Each of a drone's six motors stands on a plate that closes the top of its mount, so 150 plates are needed a year. The motor's foot is 46 mm across, with four M3 threads on a 25 mm circle. The mount's rim is 60 mm outside and 48 mm inside, with four M2.5 screws on a 53 mm circle; both sets lie at 45° to the arm. The motor breathes through four windows in its foot, between radii 11.5 and 20.5 mm, each 58° wide and centred on the arm's line and square to it. Its three leads come down through one of them. Full thrust is 25 N upward and the torque is 0.54 N·m. Rain may enter from above, and the speed controller's open board, at 22.2 V, lies in the mount right below.

I rout the plate from 2 mm phenolic laminate: it is flat, and the same sheet and cutter make every hole. It is 60 mm across, flush with the mount's rim.

Four windows repeat those in the motor's foot, so air, rain and leads pass straight through. The rain then lands on the speed controller, which the plate can't shield without stopping the air: the board's top and its solder joints must get a conformal coating before the drone flies in rain. That leaves four ribs at 45°, which carry both sets of screws. The weakest section is at a motor screw, where the rib is 6.9 mm wide less a 3.4 mm hole. Each rib takes a quarter of the thrust over the 14 mm between the screws: 6.25 × 14 = 88 N·mm. On 3.5 × 2² / 6 = 2.3 mm³ this is 38 MPa at most, which the laminate bears.

The window corners are rounded to 2 mm for the cutter. A 10 mm hole sits in the middle.

The model, in CadQuery:

```python
"""Motor plate."""

from math import cos, radians, sin
import cadquery as cq

CLEAR = {2: 2.4, 2.5: 2.9, 3: 3.4, 4: 4.5, 5: 5.5}  # clearance holes
PLATE_T = 2
MOUNT_D = 60
MOUNT_SCREW_R = 26.5
MOUNT_HOLES = [(MOUNT_SCREW_R * cos(radians(a)), MOUNT_SCREW_R * sin(radians(a))) for a in range(45, 360, 90)]
MOTOR_PCD = 25
MOTOR_HOLES = [(MOTOR_PCD / 2 * cos(radians(a)), MOTOR_PCD / 2 * sin(radians(a))) for a in range(45, 360, 90)]
VENT_IN = 11.5
VENT_OUT = 20.5
BASE_VENT_ANGLE = 58


def polar(r, angle):
    return r * cos(radians(angle)), r * sin(radians(angle))


def vents(count, angle, corner):
    """A ring of sector windows."""
    one = (
        cq.Workplane("XY")
        .moveTo(*polar(VENT_IN, -angle / 2))
        .lineTo(*polar(VENT_OUT, -angle / 2))
        .threePointArc((VENT_OUT, 0), polar(VENT_OUT, angle / 2))
        .lineTo(*polar(VENT_IN, angle / 2))
        .threePointArc((VENT_IN, 0), polar(VENT_IN, -angle / 2))
        .close()
        .extrude(PLATE_T)
        .edges("|Z")
        .fillet(corner)
    )
    return cq.Workplane("XY").polarArray(0, 0, 360, count).eachpoint(lambda loc: one.val().moved(loc))


result = (
    cq.Workplane("XY")
    .circle(MOUNT_D / 2)
    .circle(5)
    .pushPoints(MOUNT_HOLES)
    .circle(CLEAR[2.5] / 2)
    .pushPoints(MOTOR_HOLES)
    .circle(CLEAR[3] / 2)
    .extrude(PLATE_T)
    .cut(vents(4, BASE_VENT_ANGLE, 2))
)
```
